A belt sander's bed is an open channel of 3 mm steel, which twists easily. This piece goes between its sides to stiffen it, and carries the belt's tensioner.

- Datum: the brace's rear face, on the bed's centre line, level with the drive drum's axis; x right, z up.
- Bed sides: 166 mm apart, weldable steel. The plate behind the belt is 27.5 mm in front of the datum face and must not be touched.
- Keep clear of screws below z = 155, of two nuts on the slide's front above z = 428 and of a drum above z = 440.
- A flat slide runs on the rear face, guided by two M6 screws in weld nuts (7 mm holes) at x = 26, z = 185 and 365.
- Spring: 28.2 mm across, centred at x = -24 and 2 mm behind the face. It stands on a 32 mm wide, 4 mm thick seat, welded to the brace, whose top is at z = 232. Slide and spring are laid in with the spring's upper end up to z = 374.
- Spring force: up to 430 N.
- Twist: 7.5 N·m, at most 0.1 degrees over the brace.
- 3,000 a year.

The open channel has a torsion constant of about 2,900 mm⁴, so 7.5 N·m would twist it nearly 0.5 degrees over this length. A sheet across its sides closes it to a box some 169 x 27 mm, which is about 200 times as stiff before the window is cut. The limit asks for only about five times, which leaves plenty in hand for the window and the stitched welds.

The brace is 3 mm S235, laser-cut and folded, then stitch-welded to the sides. It is 165.5 mm wide and runs from z = 165 to 424, inside the room between the screws and the slide's nuts. At the full 166 mm it would have no play between the sides, and would jam in a bed that is folded a little narrow; the 0.5 mm leaves a gap that the welds easily bridge. Both ends are folded forward by 24 mm, which stiffens them and still leaves 3.5 mm to the belt's plate.

The spring is thicker than the sheet, so it lies in a window 32.2 mm wide. The lower edge, at z = 228, supports the spring's seat, which is also welded to the brace, as the spring pushes 2 mm behind the sheet and would tip a loose seat. The upper edge is at z = 380, 6 mm above the spring's upper end as it is laid in. Two 7 mm holes locate the weld nuts.

The part in FreeCAD (millimetres):

```python
"""Bed brace. Stitch-welded between the bed's sides, clear of the platen; the yoke slides on it. Its origin is in that face, in line with the middle of the drive drum."""

import FreeCAD as App
import Part
from FreeCAD import Vector

WELD_NUT_HOLE = {4: 5, 6: 7}
BELT_X = 194
BED_W = 172
BED_T = 3
BRACE_PLAY = 0.5  # between the bed's sides; the welds bridge it
BRACE_Z, BRACE_W, BRACE_FLANGE = (165, 424), BED_W - 2 * BED_T - BRACE_PLAY, 24  # the brace closes the bed's channel to a box
LEVER_PIVOT = (220, 365)
SPRING_X = 170
SPRING_SEAT = 232
SPRING_L = 68
SEAT_W = 32
SEAT_T = 4
TONGUE_L = 140
YOKE_ENTRY = TONGUE_L - SPRING_L + 2  # how far above its place the yoke is laid in
GUIDE_Z = 185
SLOT_PLAY = 0.2

(low, high), half = BRACE_Z, (SEAT_W + SLOT_PLAY) / 2


def block(t):
    """The brace's envelope, t inside the outer faces of its web and flanges, with the bends rounded."""
    box = Part.makeBox(BRACE_W, BRACE_FLANGE - t, high - low - 2 * t, Vector(-BRACE_W / 2, -BRACE_FLANGE, low + t))
    bends = [e for e in box.Edges if e.CenterOfMass.y > -t - 1e-6 and abs(e.CenterOfMass.x) < 1e-6]
    return box.makeFillet(2 * BED_T - t, bends)


brace = block(0).cut(block(BED_T))

# window for the spring and its seat, rounded at its upper corners
slot_x = SPRING_X - BELT_X
slot_top = SPRING_SEAT + SPRING_L + YOKE_ENTRY + 6
slot_bottom = SPRING_SEAT - SEAT_T
slot = Part.makeBox(2 * half, BED_T, slot_top - slot_bottom, Vector(slot_x - half, -BED_T, slot_bottom))
corners = [e for e in slot.Edges
           if e.CenterOfMass.z > slot_top - 1e-6 and abs(e.CenterOfMass.x - slot_x) > half - 1e-6]
slot = slot.makeFillet(6, corners)

# holes for the weld nuts
holes = [Part.makeCylinder(WELD_NUT_HOLE[6] / 2, BED_T, Vector(LEVER_PIVOT[0] - BELT_X, 0, z), Vector(0, -1, 0))
         for z in (LEVER_PIVOT[1], GUIDE_Z)]

result = brace.cut([slot] + holes).removeSplitter()
Part.show(result)
```
